Jaws and strap joints at the line end of our 600 V switch stay live when it is off. They need a lid that a 12 mm test finger cannot get past, and through which the contacts can be seen. We build 500 units a year.

Datum: x from the switch shaft toward the line end, y from the centreline, z = 0 at the lid's seat.

It rests on two ledges with M4 threads at x = 169, y = ±268. The live parts below lie between x = 103 and 289, and within y = ±190.

Upright sheets end in tabs 24 mm wide that should be held by the lid:
- a screen 2 mm thick at x = 100.5, tabs at y = -180, -100, 45 and 185;
- four barriers 3 mm thick at y = ±70 and ±210, tabs at x = 204 and 324.

Limits: side walls at y = ±293.5, end wall at x = 372.5. A moving bail reaches x = 78. A catch on the cover hangs below z = 0 at y = -250, as far as x = 126; from x = 134 on, its edge runs at z = 4.

Clear, flame-retardant polycarbonate lets the contacts be inspected with the lid in place. A flat 2 mm sheet is enough, since the ledges and the upright sheets carry it, and it stays under the catch. A steel-rule die cuts the outline and every window together.

The main part is 573 mm wide and runs from x = 139 to 364. That leaves 7 mm at each side wall and 8.5 mm at the end wall, both too narrow for the finger. It starts 13 mm beyond the place where the catch hangs low.

A narrower front part, 430 mm wide, passes inside the catch and reaches over the screen to x = 86, 8 mm short of the bail. The corners left open beside it lie outside the outer barriers, which stand between them and the live parts.

Eight windows take the barrier tabs and four the screen tabs, with 0.3 mm at each end of a tab. The lid thus steadies all five sheets. Two M4 screws hold it down; their holes are 5.5 mm, so the windows set its position and not the screws.

The model, in CadQuery:

```python
"""Line shield. Here x counts from the middle of the box, so the switch shaft is at x = 226; y and z are as in the brief."""

import cadquery as cq

WIDTH = 590
SHEET = 1.5
INSIDE = WIDTH / 2 - SHEET
AXIS_X = 226
FRAME_T = 4
FRAME_Y = INSIDE - FRAME_T
POLE_PITCH = 140
BARRIER_YS, BARRIER_T = [i * POLE_PITCH for i in (-1.5, -0.5, 0.5, 1.5)], 3
BASE_W = 70
JAW_X = AXIS_X + 137
SHIELD_T = 2
SHIELD_XS = (365, 590)
SHIELD_FRONT = 312
SHIELD_SCREW = (395, 268)
SHIELD_TABS = (430, 550)
APRON_X, APRON_TABS, TAB_W = JAW_X - BASE_W / 2 - 0.5 - SHIELD_T, (-180, -100, 45, 185), 24


def rounded_plates(points, length, width, radius):
    return (
        cq.Workplane("XY")
        .pushPoints(points)
        .rect(length, width)
        .extrude(SHIELD_T)
        .edges("|Z")
        .fillet(radius)
    )


def windows(points, length, width, radius=0.5):
    return rounded_plates(points, length, width, radius)


def apron_windows(ys):
    return windows([(APRON_X + SHIELD_T / 2, y) for y in ys], SHIELD_T + 1, TAB_W + 0.6)


start, end = SHIELD_XS
shield = (
    rounded_plates([((start + end) / 2, 0)], end - start, 2 * FRAME_Y - 6, 6)
    .union(
        rounded_plates([(start, 0)], 2 * (start - SHIELD_FRONT), 2 * BARRIER_YS[-1] + 10, 6)
    )
    .cut(
        cq.Workplane("XY")
        .pushPoints([(SHIELD_SCREW[0], k * SHIELD_SCREW[1]) for k in (-1, 1)])
        .circle(5.5 / 2)
        .extrude(SHIELD_T)
    )
    .cut(
        windows([(x, y) for x in SHIELD_TABS for y in BARRIER_YS], TAB_W + 0.6, BARRIER_T + 0.6)
    )
    .cut(apron_windows(APRON_TABS))
)

result = shield
```
